At the mouth of a telescopic column, this ring must close a slit plastic guide bush onto the tube that slides through it, by up to 1 mm on the diameter, and be easy to readjust as the bush wears. The fixed tube is 96 mm across; its top 9.5 mm carries a 95 x 1 mm male thread, with a 2 mm relief below. The bush's flange lies on the mouth, 93.5 mm across and 2 mm thick, with a 1.5 mm bevel at 45° round its top edge. The sliding tube is 82 mm, and when it is right down the next part above comes to 6 mm over the mouth. We need 60 a year for dry floors and bare hands.

A screwed cap with an internal cone does the closing and the adjusting in one piece. I turn it from 6061, 100 mm across and 15 mm tall, so that thread, cone and opening come from one clamping and run true to each other.

The cone is at 45° like the bush's bevel, so each 0.5 mm that the cap moves down closes the bush by 1 mm on the diameter. As the cone first touches, 0.5 mm remains over the flange, which sets that limit. A 95.4 mm relief, 2 mm wide, lets the thread run out before the cone, and about 8 mm of thread engages.

The opening is 83 mm, 0.5 mm clear of the sliding tube all round, so only plastic touches it. The cap stands 4 mm over the mouth and leaves 2 mm to the part above. Under the knurl the wall is 2.05 mm at the thread and 1.85 mm at the relief, and the edges are broken by 0.4 mm.

The cap must be easy to readjust, and on a smooth outside a bare hand slips. So the outside has a straight knurl of 1 mm pitch, cut before the boring so that the thin wall stays round; at 0.45 mm deep it leaves a flat of 0.1 mm on each ridge, which spares the skin. The cap goes on without thread-locker, for on so wide a thread even a low-strength one is too much for a hand: 100 mm² of it at about 5 N/mm² holds 24 N m. A small dab of sealing lacquer across the lower rim and the fixed tube holds the setting instead; it cracks as the cap is turned, and is renewed afterwards.

The part in build123d (millimetres):

```python
"""Outer collar, thread end down. z = 0 is its lower rim; the fixed tube's mouth is at z = 11 as the cone first touches the bush."""

from dataclasses import dataclass
from build123d import *

UP = (0, 0, 1)
EDGE = 0.5  # lead-ins, and broken edges of plates
MIDDLE_D = 82
BUSH_FLANGE = 2
BUSH_CONE = 1.5
COLLAR_OVER = 4
HIGH = (Align.CENTER, Align.CENTER, Align.MAX)


def holes(table):
    """Cuts a table of holes, by their purpose, into the part that is being built."""
    for hole in (hole for row in table.values() for hole in row):
        with Locations(Plane(hole.at, z_dir=-Vector(hole.way))):
            Cylinder(hole.d / 2, hole.depth + (0 if hole.blind else 0.5), align=HIGH, mode=Mode.SUBTRACT)
            if hole.core[1] > hole.depth:
                Cylinder(hole.core[0] / 2, hole.core[1], align=HIGH, mode=Mode.SUBTRACT)
            if hole.pointed:
                with Locations((0, 0, -hole.core[1])):
                    Cone(0, hole.core[0] / 2, 0.3 * hole.core[0], align=HIGH, mode=Mode.SUBTRACT)
            if hole.recess[0]:
                Cylinder(hole.recess[0] / 2, hole.recess[1], align=HIGH, mode=Mode.SUBTRACT)
            if hole.sink:
                Cone(hole.d / 2, hole.sink / 2, (hole.sink - hole.d) / 2, align=HIGH, mode=Mode.SUBTRACT)


@dataclass(frozen=True)
class Turned:
    """A round piece along z from 0: steps (diameter, up to z) outside and inside, grooves (root, from, to), threads (d, pitch, from, to)."""
    outside: list
    inside: list = ()
    edge: float = EDGE
    grooves: list = ()
    inner_grooves: list = ()
    threads: list = ()
    inner_threads: list = ()
    bevels: list = ()  # edges (diameter, z, size) with a chamfer of their own

    def side(self, steps, out):
        """Corners (r, z) of one side, with a chamfer on each edge that stands out."""
        points, start, own = [], 0, {(d, z): size for d, z, size in self.bevels}
        for k, (d, end) in enumerate(steps):
            r = d / 2
            drops = [out * (d - steps[n][0]) / 2 if 0 <= n < len(steps) else d for n in (k - 1, k + 1)]
            first, last = [own.get((d, z), self.edge if d and drop > 1.9 * self.edge else 0) for z, drop in zip((start, end), drops)]
            points += [(r - out * first, start), (r, start + first)] if first else [(r, start)]
            points += [(r, end - last), (r - out * last, end)] if last else [(r, end)]
            start = end
        return points

    @property
    def length(self):
        return self.outside[-1][1]

    @property
    def outer(self):
        return self.side(self.outside, 1)

    @property
    def inner(self):
        return self.side(self.inside or [(0, self.length)], -1)


def turned(form, table=None):
    with BuildPart() as piece:
        with BuildSketch(Plane.XZ):
            Polygon(*form.outer, *form.inner[::-1], align=None)
            for root, start, end in form.grooves:
                with Locations((root / 2, start)):
                    Rectangle(root, end - start, align=Align.MIN, mode=Mode.SUBTRACT)
            for root, start, end in form.inner_grooves:
                with Locations((0, start)):
                    Rectangle(root / 2, end - start, align=Align.MIN, mode=Mode.SUBTRACT)
        revolve(axis=Axis.Z)
        holes(table or {})
    return piece.part


OUTER_THREAD = 95


def bush_flange(thread):
    return thread - 1.5


def collar(d, height, thread, slider):
    """A cap that screws onto a tube. Its cone closes the slit bush on the tube that slides there, by up to 1 on the diameter."""
    rim, cone = height - COLLAR_OVER + BUSH_FLANGE - BUSH_CONE, BUSH_CONE + 0.2
    throat = bush_flange(thread) - 2 * cone
    return Turned([(d, height)], [(thread, rim), (throat, rim + BUSH_FLANGE), (slider + 1, height)], 0.4, bevels=[(throat, rim, cone)],
                  inner_grooves=[(thread + 0.4, rim - 2, rim)], inner_threads=[(thread, 1, 0, rim - 2)])


# It goes on without thread-locker; a dab of sealing lacquer across its lower rim and the tube holds the setting
OUTER_COLLAR = collar(100, 15, OUTER_THREAD, MIDDLE_D)
KNURL_RIDGES, KNURL_DEPTH, KNURL_TIP = 314, 0.45, 0.05  # ridges of 90 degrees, 1 apart; TIP is what each lacks to be sharp


def knurled(form):
    """A turned piece with a straight knurl round its outside."""
    r = form.outside[0][0] / 2
    corners = [Vector(r + (KNURL_TIP if k % 2 else -KNURL_DEPTH), 0, 0).rotate(Axis.Z, 180 * k / KNURL_RIDGES) for k in range(2 * KNURL_RIDGES)]
    with BuildPart() as piece:
        add(turned(form))
        with BuildSketch(Plane.XY.offset(-1)):
            Polygon(*[(corner.X, corner.Y) for corner in corners], align=None)
        extrude(amount=form.length + 2, mode=Mode.INTERSECT)
    return piece.part


def point(place, *local):
    return [round(c, 3) for c in (place * Pos(*local)).position]


def heading(place, way=UP):
    return [round(c, 5) for c in (place * Pos(way)).position - place.position]


def end(body, frame, at, way):
    return [[body, point(frame, *at), heading(frame, way)]]


result = knurled(OUTER_COLLAR)
```
